A folding fork for a pocket cutlery set, 10,000 a year, has to survive food, washing and 10 N across one tine's tip. Datum is its pivot axis and the blank's underside, folded along +x: it turns 180 degrees on a 5.46 mm bush, 1.34 mm long, between 16 mm washers. A spring pad presses in at y −5.3, with its knee at x −2.3 and a 58 degree ramp toward +x; a 2.48 mm stop post stands at (5.2, −5.74); opened, the fork must butt on the spring's end, at x −6.12 beyond y −8.5. Its own cap, 19.8 mm wide, starts 2.1 mm up, and a second at x 85 reaches 4.3 mm; an opener 1.5 mm thick lies beneath from x 42. It should reach at least 72 mm, within 105 mm of length and 12 mm of height.

10 N on one tine settles the steel. A tine 1.5 mm thick and 3.1 wide at its root, loaded about 34 mm out, sees some 320 MPa with its edges rounded, which would bend soft 304. I use 420, hardened to about 48 HRC, which also suits the cams.

The fork is blanked from strip and pressed. It stays flat under its own cap, cranks up from about 10 mm out, and steps up again at the head, which passes well above the second cap. It reaches 96.2 mm. Four tines at 6.1 mm pitch leave 3 mm slots, wide enough to punch.

At the root, a flat 4.5 mm from the axis rests on the stop post. Two cams with a round tail between them work the pad, and a notch takes its ramp. A spur beside the neck carries the shoulder that meets the spring's end. Bore and tang faces are ground after hardening; at 1.3 mm thick the tang has 0.04 of play.

CAD program (CadQuery, mm):

```python
"""Fork."""

from math import cos, radians, sin
import cadquery as cq

PLATE_T = 3
BORE = 5.5
WASHER_T = 0.7
TOOL_T, TOOL_EDGE, SQUARE_R = 1.5, 0.4, 8.8  # within SQUARE_R the edges stay square, for the spring to bear on
TANG_T = 1.3  # within SQUARE_R both faces are ground to this, where the washers bear
TANG_R, TANG_FLAT = 6.3, 4.5
SHUT_CAM, OPEN_CAM = 32, 15  # degrees outboard of the pivot, as each meets the pad
SHUT_LEAD, OPEN_LEAD = 6, 22  # each cam stands so many degrees past the tail's end, and the open one rises above it
CAM_R, WAIST_X, NOTCH_X = 0.7, 0.5, 2.4  # the open cam is the wall of a notch, into which the pad drops
SHOULDER = 6.2  # open stop: it meets the spring's end
NECK_X, FLARE_X, FLARE_Y = 10.3, 7.6, 5.7
NECK_W, SHANK_W, SPUR_X, SPUR_Y = 9, 9.6, 13.2, 11.3
FORK_L, FORK_NECK, FORK_HEAD = 96.2, 53.7, 57.6
TINES, TINE_ROOT, TINE_PITCH, TINE_W, TINE_TIP = 4, 60.3, 6.1, 3.1, 2.2
FORK_SIDE = [(10.9, 0, 3.75), (14.6, 2.2, 2.25), (51.5, 5.1, 20), (62.5, 9.2, 14), (FORK_L + 5, 8, 0)]
BOWL_W = 28.6
RIM_Z = 4.8
BOWL_DEPTH = 5.3
TANG_SUNK = (TOOL_T - TANG_T) / 2
TOOL_Z = PLATE_T + WASHER_T - TANG_SUNK
MID = TOOL_Z + RIM_Z + BOWL_DEPTH + TOOL_T  # more than the fork's height, so that its plan cuts right through


def flipped(corners):
    return [(x, -y, r) for x, y, r in reversed(corners)]


def on_tail(angle, lead, radius):
    """A corner at this angle round the pivot, on a line that touches the tang's tail lead degrees away."""
    reach = TANG_R / cos(radians(lead))
    return reach * cos(radians(angle)), reach * sin(radians(angle)), radius


def tine(k):
    y = (k - (TINES - 1) / 2) * TINE_PITCH
    gap_r = (TINE_PITCH - TINE_W) / 2 - 0.1
    first = (FORK_HEAD, y - TINE_W / 2, 5.5) if k == 0 else (TINE_ROOT, y - TINE_W / 2, gap_r)
    last = (FORK_HEAD, y + TINE_W / 2, 5.5) if k == TINES - 1 else (TINE_ROOT, y + TINE_W / 2, gap_r)
    return [first, (FORK_L, y - TINE_TIP / 2, 1), (FORK_L, y + TINE_TIP / 2, 1), last]


TAIL_FROM, TAIL_TO = 90 + SHUT_CAM + SHUT_LEAD, 270 + OPEN_CAM - OPEN_LEAD
TAIL = [on_tail(90 + SHUT_CAM, SHUT_LEAD, CAM_R), on_tail((TAIL_FROM + TAIL_TO) / 2, (TAIL_TO - TAIL_FROM) / 2, TANG_R),
        on_tail(270 + OPEN_CAM, OPEN_LEAD, CAM_R)]
TANG = [(FLARE_X, FLARE_Y, 0.8), (FLARE_X - 1, TANG_FLAT, 0.8), (WAIST_X, TANG_FLAT, 5), *TAIL, (NOTCH_X, -TANG_FLAT, 0.8), (SHOULDER, -TANG_FLAT, 0.8)]
NECK = [(NECK_X, NECK_W / 2, 6), *TANG, (SHOULDER, -SPUR_Y, 1.1), (SPUR_X, -NECK_W / 2, 5)]
FORK = flipped([*NECK, (FORK_NECK, -SHANK_W / 2, 4), *(c for k in range(TINES) for c in tine(k)), (FORK_NECK, SHANK_W / 2, 4)])


def outline(corners):
    """A closed wire through the corners, each rounded to its own radius, ready to extrude."""
    face = cq.Face.makeFromWires(cq.Wire.makePolygon([cq.Vector(x, y, 0) for x, y, _ in corners], close=True))
    for x, y, r in corners:
        if r:
            corner = min(face.Vertices(), key=lambda v: (v.Center() - cq.Vector(x, y, 0)).Length)
            face = face.fillet2D(r, [corner])
    return cq.Workplane(obj=face.outerWire()).toPending()


def rim_edges(part):
    """The edges where the cut walls of a sheet piece meet its two faces."""
    walls = part.faces().filter(lambda f: abs(f.normalAt().z) < 0.01)
    return walls.edges("not |Z")


def cranked(side, lift):
    """All that lies below a cranked tool's underside (lift 0) or its top (lift TOOL_T)."""
    profile = outline([(-2 * TANG_R, -10, 0), (side[-1][0], -10, 0), *reversed(side), (-2 * TANG_R, 0, 0)])
    if lift:
        profile = profile.offset2D(lift)
    half_w = BOWL_W / 2 + 6
    return profile.extrude(2 * half_w).rotate((0, 0, 0), (1, 0, 0), 90).translate((0, half_w, 0))


def fork_form(lift):
    return cranked(FORK_SIDE, lift)


def pivot_seat():
    """What is taken from a tang: the bore, and a shallow round on each face for a washer."""
    return (
        cq.Workplane("XY")
        .cylinder(TOOL_T, BORE / 2, centered=(True, True, False))
        .pushPoints([(0, 0, 0), (0, 0, TOOL_T)])
        .cylinder(2 * TANG_SUNK, SQUARE_R)
    )


def finished(blank):
    """A tool with its edges rounded, but for those of the tang, and its pivot hole."""
    hub = cq.Workplane("XY").cylinder(4 * TOOL_T, SQUARE_R)
    return (
        rim_edges(blank)
        .fillet(TOOL_EDGE)
        .cut(hub)
        .union(blank.intersect(hub))
        .cut(pivot_seat())
    )


plan = outline(FORK).extrude(MID).translate((0, 0, -1))

tool = fork_form(TOOL_T).cut(fork_form(0)).intersect(plan)

result = finished(tool)
```
